- Holds two live charging strips on the front of a driverless truck, insulated from its steel skirt.
- Datum: the block's centre on the skirt's flat front.
- Strips: 184 x 28 x 6 mm with 4 mm corners, lying lengthwise, centred 43 mm above and below. Their contact faces are 22 mm out from the skirt.
- Each strip has two M6 countersunk screws at ±66 mm, which reach 14 mm behind it, and a brass post at its middle, 10 mm across flats, running back through the skirt.
- The skirt is 6 mm thick. It has 26 mm holes round the posts, and M6 threads at ±65 mm on the centreline, for M6 x 16 cap screws with washers.
- Free area on the skirt: 500 mm wide, 93 mm down and 81 mm up.
- 24 V, 100 A; the strips are dead until the truck has docked. Sprung contacts press on them at every docking. Dusty air.
- 200 a year.

It must insulate, hold threads and take repeated contact, at a volume that pays for no mould. Acetal plate does all three, milled from the front in one set-up, then drilled and tapped.

The block is 284 x 150 x 20 mm. Two pockets, 4 mm deep and 0.6 mm larger than the strips, locate them and leave their faces 2 mm proud, so the contacts touch copper first. Behind each pocket 16 mm of plastic remains. The strips' screws use 14 of it and end 2 mm short of the skirt.

The fixing screws touch the skirt, so their heads sink into 11.6 mm deep counterbores and end 4 mm below the face. Between them and each strip runs a groove, 3 mm wide and 1.5 mm deep, which lengthens the path for dirt and leakage. The posts pass through 12.5 mm holes. The rim slopes from 20 mm down to 11 mm, which takes away the tall square edge that an off-centre contact could catch on.

The model, in build123d:

```python
"""Charging block."""

from build123d import *

HANDS = (1, -1)
BASE = (Align.CENTER, Align.CENTER, Align.MIN)
CLEAR = {3: 3.4, 4: 4.5, 5: 5.5, 6: 6.6, 8: 9, 10: 11, 12: 13.5, 16: 17.5, 20: 21}  # clearance holes for metric screws, by size


def grid(xs, ys):
    return [(x, y) for x in xs for y in ys]


def mirrored(*points):
    return [(hand * x, y) for x, y in points for hand in HANDS]


CHARGER = (284, 150)
CHARGER_FACE = (212, 126)
CHARGER_T = 20
CHARGER_RIM = 11
STRIP = (184, 28)
STRIP_SINK = 4
STRIP_Z = 43
STRIP_PITCH = 66
TERMINAL_HOLE = 12.5
STRIP_POCKET = (STRIP[0] + 0.6, STRIP[1] + 0.6, 4.3)
CHARGER_COUNTERBORE = (13, 11.6)
CHARGER_SCREWS, CHARGER_GROOVE = mirrored((65, 0)), (196, 3, 1.5, 12)  # creepage grooves: length, width, depth, offset


def rods(d, z0, z1, points=((0, 0),), plane=Plane.XY, mode=Mode.ADD):
    """Round bars square to a plane, from z0 to z1 above it."""
    with Locations(*[plane.location * Pos(x, y, (z0 + z1) / 2) for x, y in points]):
        Cylinder(d / 2, abs(z1 - z0), mode=mode)


def bores(d, z0, z1, points=((0, 0),), plane=Plane.XY):
    rods(d, z0, z1, points, plane, Mode.SUBTRACT)


length, width, depth, offset = CHARGER_GROOVE
with BuildPart() as insulator:
    Box(*CHARGER, CHARGER_RIM, align=BASE)
    with BuildSketch(Plane.XY.offset(CHARGER_RIM)):
        Rectangle(*CHARGER)
    with BuildSketch(Plane.XY.offset(CHARGER_T)):
        Rectangle(*CHARGER_FACE)
    loft(ruled=True)
    with BuildSketch(Plane.XY.offset(CHARGER_T)), GridLocations(0, 2 * STRIP_Z, 1, 2):
        RectangleRounded(*STRIP_POCKET)
    extrude(amount=-STRIP_SINK, mode=Mode.SUBTRACT)
    with BuildSketch(Plane.XY.offset(CHARGER_T)), GridLocations(0, 2 * offset, 1, 2):
        SlotOverall(length, width)
    extrude(amount=-depth, mode=Mode.SUBTRACT)
    bores(6, 0, CHARGER_T, grid((-STRIP_PITCH, STRIP_PITCH), (-STRIP_Z, STRIP_Z)))
    bores(TERMINAL_HOLE, 0, CHARGER_T, [(0, STRIP_Z), (0, -STRIP_Z)])
    bores(CLEAR[6], 0, CHARGER_T, CHARGER_SCREWS)
    bores(CHARGER_COUNTERBORE[0], CHARGER_T - CHARGER_COUNTERBORE[1], CHARGER_T, CHARGER_SCREWS)

result = insulator.part
```
